A spring bolt holds the door of a gas cabinet shut against its seals. Datum: the handle spindle's axis at the door's inner face; x toward the frame, y up, depth into the cabinet.

- Slides along x in a stainless case: pocket 18 high, centred at y −17.5, depth 0 to 7, from x −13.5 to the open edge at 15.5. From x 7 outward a channel 11.5 high runs through the case's back.
- Keeper face at x 16.5; its window is 16 high, centred at y −17.5, and runs from depth 3 to 9.3. Catch 2.5; withdraw 6.
- A cam finger, 6 wide with its end at y −17, stands at x −3 to 3 and swings toward −x to withdraw the bolt.
- The door must also slam with the cam at rest.
- A 4 mm spring, 10 N, pushes from x −13.5 at y −22; it is 23.5 long when the bolt is out.
- Seal load 30 N; greased; 300 a year.

The bolt must slide under 30 N of seal load with only 10 N behind it, so it is aluminium bronze, which runs well on the stainless case and keeper. It is milled from flat bar on both sides.

The body is 17.9 high and 6.7 thick, a running fit in the pocket. Its tail stops at x −7.5, which leaves exactly 6 mm of travel. The nose is 10 high and 5.3 thick and reaches x 19, for a catch of 2.5. Its rear bevel is 3.5 long, 1 more than the catch, so the keeper always meets the slope when the door slams.

The cam's notch is 13 long. Its tail side touches the finger at rest; on a slam the bolt can run back the full 6 and still clear the finger by 1. A 4.4 mm hole, 17.5 deep, houses the spring below the notch, with 1.8 mm of metal between them.

CAD program (CadQuery, mm):

```python
"""Latch bolt. z points out of the cabinet, so depths are negative. Runs in PTFE grease, as do its bevel, the cam and the spindle."""

import cadquery as cq

SHEET = 3
CASE_W = 31
CASE_POCKET = 7
CASE_WALL = 2
CAM_ARM = 14
CAM_W = 6
BOLT_W, BOLT_DROP, BOLT_TIP, BOLT_THROW, BOLT_PLAY = 18, 17.5, 19, 6, 0.15
BOLT_NOSE_W, BOLT_NOSE_Y, BOLT_NOSE_T, BOLT_NOSE_L = 10, 6, 5.3, 5
BOLT_BEVEL, BOLT_BEVEL_DEEP = 3.5, 5  # 35 degrees, and 1 longer than the bolt catches
BOLT_SPRING_DROP, BOLT_SPRING_END, BOLT_SPRING_HOLE = 22, 10, 4.4
POCKET_END, POCKET_R = CASE_WALL - CASE_W / 2, 2.2
BOLT_TAIL = POCKET_END + BOLT_THROW

catch = SHEET - BOLT_NOSE_Y
heel, root = catch - BOLT_NOSE_T, BOLT_TIP - BOLT_NOSE_L

bolt = (
    cq.Workplane("XY", origin=(BOLT_TAIL, -BOLT_DROP, -CASE_POCKET / 2))
    .box(CASE_W / 2 - BOLT_TAIL, BOLT_W - 0.1, CASE_POCKET - 2 * BOLT_PLAY, centered=(False, True, True))
    .edges("|Z and <X")
    .chamfer(POCKET_R)
)

nose = (
    cq.Workplane("XZ", origin=(0, -BOLT_DROP, 0))
    .polyline([
        (root, heel),
        (BOLT_TIP - BOLT_BEVEL, heel),
        (BOLT_TIP, heel + BOLT_BEVEL_DEEP),
        (BOLT_TIP, catch),
        (root, catch),
    ])
    .close()
    .extrude(BOLT_NOSE_W / 2, both=True)
)

# the notch is long enough for the door to slam with the handle at rest
notch = (
    cq.Workplane("XY")
    .center(BOLT_THROW / 2 + 0.5, -CAM_ARM / 2)
    .rect(CAM_W + BOLT_THROW + 1, CAM_ARM + CAM_W + 2)
    .extrude(-CASE_POCKET)
    .edges("|Z")
    .fillet(3.5)
)

spring_hole = (
    cq.Workplane("YZ", origin=(BOLT_TAIL, -BOLT_SPRING_DROP, -CASE_POCKET / 2))
    .circle(BOLT_SPRING_HOLE / 2)
    .extrude(BOLT_SPRING_END - BOLT_TAIL)
)

result = bolt.union(nose).cut(notch).cut(spring_hole)
```
